- Holds a cable guide behind the window in a cart's end wall, so that the guide can be taken out for new rollers.
- The guide's body is a square steel tube, 120 mm outside and 110 inside. It stands square to the flange and carries the rollers 100 and 150 mm from it.
- Datum: the tube's axis. The seat on the wall has M8 threads at ±90 mm across and ±50 mm up, and a window 130 mm square.
- The deck's underside is 110 mm above the axis.
- The cable pulls with up to 145 N, at times sideways.
- Screws are turned from the tube's side with an ordinary spanner.
- Dusty shop; 100 a year.

A sideways pull of 145 N at 150 mm is only 22 N m, so this plate is sized by its screws and its weld. I use 6 mm S235, cut by laser and welded to the tube.

The window is 110 mm square with 5 mm corners, the same as the tube's inside, so the cable meets no step. The tube's wall then stands fully on the plate, with room for a fillet outside.

The plate is 220 x 160 mm. The screws sit beside the tube, 30 mm from its wall, which leaves room for a spanner on an M8 head. Above the tube 20 mm of plate is enough for the weld, and the top edge stays 30 mm below the deck. The holes are 9 mm, so the guide can be shifted slightly before it is tightened. The outer corners are rounded to 10 mm.

CAD program (CadQuery, mm):

```python
"""Guide flange."""

import cadquery as cq

SKIN_T = 6
WINDOW = 110
GUIDE_WALL = 5
GUIDE_FLANGE = (220, 160)
GUIDE_GRID = (180, 100)

window = WINDOW
hole = 9
t = SKIN_T

opening = (
    cq.Workplane("XY")
    .rect(window, window)
    .extrude(t)
    .edges("|Z")
    .fillet(GUIDE_WALL)
)

frame = (
    cq.Workplane("XY")
    .rect(*GUIDE_FLANGE)
    .extrude(t)
    .edges("|Z")
    .fillet(10)
    .cut(opening)
    .faces(">Z")
    .workplane(origin=(0, 0, 0))
    .rarray(*GUIDE_GRID, 2, 2)
    .hole(hole)
)

result = frame
```
